On the side of an industrial robot, seven rubber push buttons release the joint brakes: six free one brake each, but only while the seventh, the enabling button, is held too. This part must stop a leaning body or a dropped tool from pressing them while a fingertip still can. It lies on a flat cover plate of 68 by 184 mm; from the plate's centre, six buttons stand at x = 4.75 mm, spaced 22 mm from y = -54.75 to 55.25, the seventh stands at (-15.25, 0.25), and each is 19 mm across and 4.5 mm proud. The plate's own 4.5 mm fixing holes are at (0, ±82), the air carries coolant mist, and 1,000 guards are needed a year.

A guard only has to stand higher than the buttons and take knocks, so a flat piece of 8 mm mild steel is enough. It leaves the buttons 3.5 mm below its face. That keeps off a leaning body and the broad side of a tool. A tool slim enough to enter the opening, as a fingertip does, can still press a button; it frees no brake unless the enabling button is held too. Laser cutting gives the whole outline without a tool; the edges are then tumbled, because hands touch them, and the piece is powder-coated against the mist.

Separate holes of 21 mm at a 22 mm pitch would leave webs of only 1 mm. One slot, 21 mm wide, therefore runs round all six buttons, with a bay to the side for the seventh. That is 1 mm of clearance round each rubber rim. The outside follows the cover plate, and two 4.5 mm holes let the plate's M4 screws hold both pieces.

CAD program (CadQuery, mm):

```python
"""Button guard."""

import cadquery as cq

CLEARANCE = {3: 3.4, 4: 4.5, 5: 5.5, 6: 6.6, 8: 9, 10: 11, 12: 13.5, 16: 17.5}

SWITCHES, ENABLE_SWITCH, BUTTON_HATCH = [(14.75, 22 * k - 54.75) for k in range(6)], (-5.25, 0.25), 10  # the switches, from the middle of their circuit board, and how far to +x of it the plate's centre lies
BUTTONS = [(x - BUTTON_HATCH, y) for x, y in (*SWITCHES, ENABLE_SWITCH)]
HATCH_HOLES = [(0, -82), (0, 82)]
BUTTON_GUARD = 8  # the buttons lie 3.5 under its face


def hatch(thickness):
    return (
        cq.Workplane("XY")
        .rect(68, 184)
        .extrude(thickness)
        .edges("|Z")
        .fillet(10)
    )


def button_slot():
    (x, low), (_, high), (enable, middle), r = BUTTONS[0], BUTTONS[5], BUTTONS[6], 10.5
    row = (
        cq.Workplane("XY")
        .moveTo(x, (low + high) / 2)
        .rect(2 * r, high - low + 2 * r)
        .extrude(BUTTON_GUARD)
        .edges("|Z")
        .fillet(10)
    )
    branch = (
        cq.Workplane("XY")
        .moveTo(enable - r, middle - r)
        .rect(x - enable + r, 2 * r, centered=False)
        .extrude(BUTTON_GUARD)
        .edges("|Z and <X")
        .fillet(10)
    )
    # the two inner corners, where the branch meets the row
    corners = cq.selectors.BoxSelector(
        (x - r - 1, middle - r - 1, -1), (x - r + 1, middle + r + 1, BUTTON_GUARD + 1)
    )
    return row.union(branch).edges(corners).fillet(4)


def button_guard():
    return (
        hatch(BUTTON_GUARD)
        .cut(button_slot())
        # holes for M4
        .copyWorkplane(cq.Workplane("XY", origin=(0, 0, BUTTON_GUARD)))
        .pushPoints(HATCH_HOLES)
        .hole(CLEARANCE[4])
    )


result = button_guard()
```
